Eighteen lenses shine through the front cover of a stage light, and this is that cover. Taking the light's centre and the front ends of its mounting posts as datum, six lenses lie at a radius of 34 mm, at 0, 60 degrees and so on, and twelve at 67 mm, at 15, 45 degrees and so on. Each has a face 23.8 mm across, in a cup 28 mm across; both end 0.2 mm behind the datum. The cups are only glued, so the cover must also keep a loose one in. The posts have M3 threads, one at the centre and three at a radius of 80 mm, at 30, 150 and 270 degrees. Round it all is the housing's mouth, 188 mm across, with its rim 2 mm ahead of the datum. The cover gets knocked in transport. Yearly need: 20,000.

A flat disc of 1 mm DC01 steel does the job, blanked with all its holes in one stroke and then powder coated. It rests on the four posts, with 0.2 mm left to the lenses and cups; a hard knock can still bend it onto the cups' rims.

The openings are 24 mm. That shows the whole lens face with 0.1 mm to spare all round, yet covers the 28 mm cup by 2 mm, so a loose cup stays inside. The narrowest web, between a screw hole and an opening, is 9.4 mm, far more than the die needs.

At 186 mm across, the disc leaves a gap of 1 mm in the mouth. Its front lies 1 mm behind the rim, which guards the disc's edge. The screw holes are 3.4 mm.

The model, in CadQuery:

```python
"""Face plate."""

from math import cos, radians, sin
import cadquery as cq

M3_CLEAR = 3.4
FACE_D = 186
FACE_T = 1
OPENING_D = 24
INNER_RING = 34
OUTER_RING = 67
STANDOFF_RING = 80


def polar(r, angle):
    return r * cos(radians(angle)), r * sin(radians(angle))


LEDS = [(INNER_RING, 60 * k) for k in range(6)] + [(OUTER_RING, 15 + 30 * k) for k in range(12)]
LENSES = [polar(*led) for led in LEDS]
STANDOFFS = [(0, 0)] + [polar(STANDOFF_RING, 30 + 120 * k) for k in range(3)]

result = (
    cq.Workplane("XY")
    .circle(FACE_D / 2)
    .pushPoints(LENSES)
    .circle(OPENING_D / 2)
    .pushPoints(STANDOFFS)
    .circle(M3_CLEAR / 2)
    .extrude(FACE_T)
)
```
